- Squeezes the stem packing of a steam trap by pushing down a gland.
- Datum: top of the bonnet's neck.
- Neck: M20 × 1, threaded for 7.9 mm below the datum. A plain collar, 20.4 mm across, begins at 9 below.
- Gland: flange 17 mm across, its top 5 mm above the datum when new. It must be able to follow the packing down by 2 mm.
- Stem: 7.9 mm, turning and sliding through the middle.
- The handwheel's hub comes down to 16 above the datum.
- Line pressure adds about 125 N on test to the force that squeezes the packing.
- Retightened on site with a spanner; outdoors, at up to 184 °C.
- 5,000 a year.

It will be retightened after years outdoors, and brass does not rust on to the iron neck. Stock 22 mm hexagon bar gives the spanner flats without milling. The nut is sawn off, turned at both ends, tapped and painted.

It is 14 mm high and bored 11.5 mm deep, so when new it covers 6.5 mm of the neck. The thread runs 10 mm deep. After the gland has moved down 2 mm, the neck stands 8.5 mm in the nut and still has thread to spare, and the nut's lower edge is 0.5 mm above the collar.

The 19 mm bore beyond the thread clears the gland's flange. The end wall is 2.5 mm thick, with an 8.5 mm hole that does not touch the stem. The thinnest place is 1 mm, between the thread and the middle of each flat; a larger bar would thicken it.

The part in OpenSCAD (millimetres):

```openscad
// Packing nut, open end down. z = 0 is its lower edge, 6.5 below the top of the bonnet's neck when new.

$fn = 96;

neck_m = 20;
neck_pitch = 1;
nut_af = 22;
nut_h = 14;
nut_depth = 11.5;
nut_thread_l = 10;  // the thread runs on until the gland is right down
nut_hole = 8.5;

drill = neck_m - neck_pitch;
eps = 0.01;

// A hexagon standing on z = 0, its corners chamfered at both ends.
module hexagon(flats, height) {
    chamfer = hex_chamfer(flats);
    face = chamfer[0];
    corner = chamfer[1];
    drop = chamfer[2];

    intersection() {
        cylinder(d = flats / cos(30), h = height, $fn = 6);
        rotate_extrude()
            polygon([
                [0, 0],
                [face / 2, 0],
                [corner / 2, drop],
                [corner / 2, height - drop],
                [face / 2, height],
                [0, height]
            ]);
    }
}

// The chamfer of a hexagon: its diameter at the face, one just past the corners, and the drop between them.
function hex_chamfer(flats, angle = 30) =
    let (face = flats - 0.4, corner = flats / cos(30) + 0.4)
    [face, corner, (corner - face) / 2 * tan(angle)];

module nut() {
    difference() {
        hexagon(nut_af, nut_h);
        translate([0, 0, -eps]) {
            cylinder(d = neck_m, h = nut_thread_l + eps);
            cylinder(d = drill, h = nut_depth + eps);
            cylinder(d = nut_hole, h = nut_h + 2 * eps);
        }
    }
}

nut();
```
